- Job: one of two straps that hold down the battery of a field robot and carry an electronics shelf above it.
- Datum: top of the battery tray, middle of the battery; x across, z up.
- Battery: 168 wide, 150 high, 8 kg. A 3 mm foam pad goes between it and the strap.
- Tray: M5 threads at x ±99; its edges are at x ±108.
- Shelf: two rubber mounts per strap, 15 in diameter, at x ±60 on top. Each has an M4 female thread, 4 deep, and stands on a 0.8 mm washer. The shelf with its units weighs about 1.3 kg.
- Load: jolts of 2 g upward, 78 N on each strap.
- Inside a closed body, in damp air.
- 80 a year.

The strap must hold 78 N across the battery and offer firm feet for two mounts. A webbing strap would hold the battery but couldn't carry the shelf, so it is a hat of 2 mm mild steel, 24 wide, laser-cut, folded and zinc-plated.

- The top's underside is at 152. That squeezes the 3 mm foam to 2, so the battery can't rattle.
- The legs stand 174 apart inside, 3 clear of the battery on each side.
- Spread over that span, 78 N bends the top with 78 × 174 / 8 = 1,700 N mm. On 24 × 2² / 6 = 16 mm³ that is 106 MPa, under half of the steel's yield.
- The feet run out to x ±106, inside the tray's edge. Their 5.5 holes at ±99 leave the screw heads clear of the bends.
- Two 4 mm holes at x ±60 take pressed-in M4 studs, 6 long, on which the rubber mounts are screwed. The studs stand 4 above the strap; the washers leave 3.2 of that for the mounts' 4 deep threads, so the mounts pull down tight before the studs bottom.

The model, in build123d:

```python
"""Battery strap."""

from build123d import *

CLEAR = {2: 2.4, 2.5: 2.9, 3: 3.4, 4: 4.5, 5: 5.5, 6: 6.6, 8: 9}
battery_w = 168
battery_h = 150
strap_t = 2
strap_w = 24
strap_foot = 99
strap_half, strap_h = battery_w / 2 + 1, battery_h + 2
mount_x = 60
Z = Vector(0, 0, 1)
UP = (Align.CENTER, Align.CENTER, Align.MIN)
CUT = Mode.SUBTRACT


def at_y(y):
    """Sketched in x and z; it extrudes toward -y."""
    return Plane.XZ.offset(-y)


def facing(point, z, x=None):
    return Plane(origin=point, z_dir=z, x_dir=x).location


class Outline(BaseSketchObject):
    """A polygon; a third number rounds that corner."""

    def __init__(self, *corners, mode=Mode.ADD):
        face = Face(Wire.make_polygon([c[:2] for c in corners]))
        for u, v, r in (c for c in corners if len(c) > 2):
            face = face.fillet_2d(r, [face.vertices().sort_by_distance((u, v, 0))[0]])
        super().__init__(face, mode=mode)


def folded(points, t, r):
    """The section of a folded strip, whose metal lies to the left of the line through the points."""
    line = [Vector(p) for p in points]
    lefts = [Z.cross(b - a).normalized() for a, b in zip(line, line[1:])]
    near, far = [points[0]], [tuple(line[0] + lefts[0] * t)[:2]]
    for p, a, b in zip(line[1:], lefts, lefts[1:]):
        q, turns_left = p + (a + b) * t / (1 + a.dot(b)), a.cross(b).Z > 0
        near.append((p.X, p.Y, r + t if turns_left else r))
        far.append((q.X, q.Y, r if turns_left else r + t))
    Outline(*near, points[-1], tuple(line[-1] + lefts[-1] * t)[:2], *far[::-1])


def drill(d, depth, mouths, way):
    """Holes from each mouth, along way."""
    with Locations(*[facing(m, way) for m in mouths]):
        Cylinder(d / 2, depth, align=UP, mode=CUT)


a, b = strap_half + strap_t, strap_foot + 7
with BuildPart() as strap:
    with BuildSketch(at_y(0)):
        folded([(-b, 0), (-a, 0), (-a, strap_h), (a, strap_h), (a, 0), (b, 0)], strap_t, strap_t)
    extrude(amount=strap_w / 2, both=True)
    drill(CLEAR[5], strap_t, [(side * strap_foot, 0, 0) for side in (-1, 1)], Z)
    drill(4, strap_t, [(side * mount_x, 0, strap_h) for side in (-1, 1)], Z)

result = strap.part
```
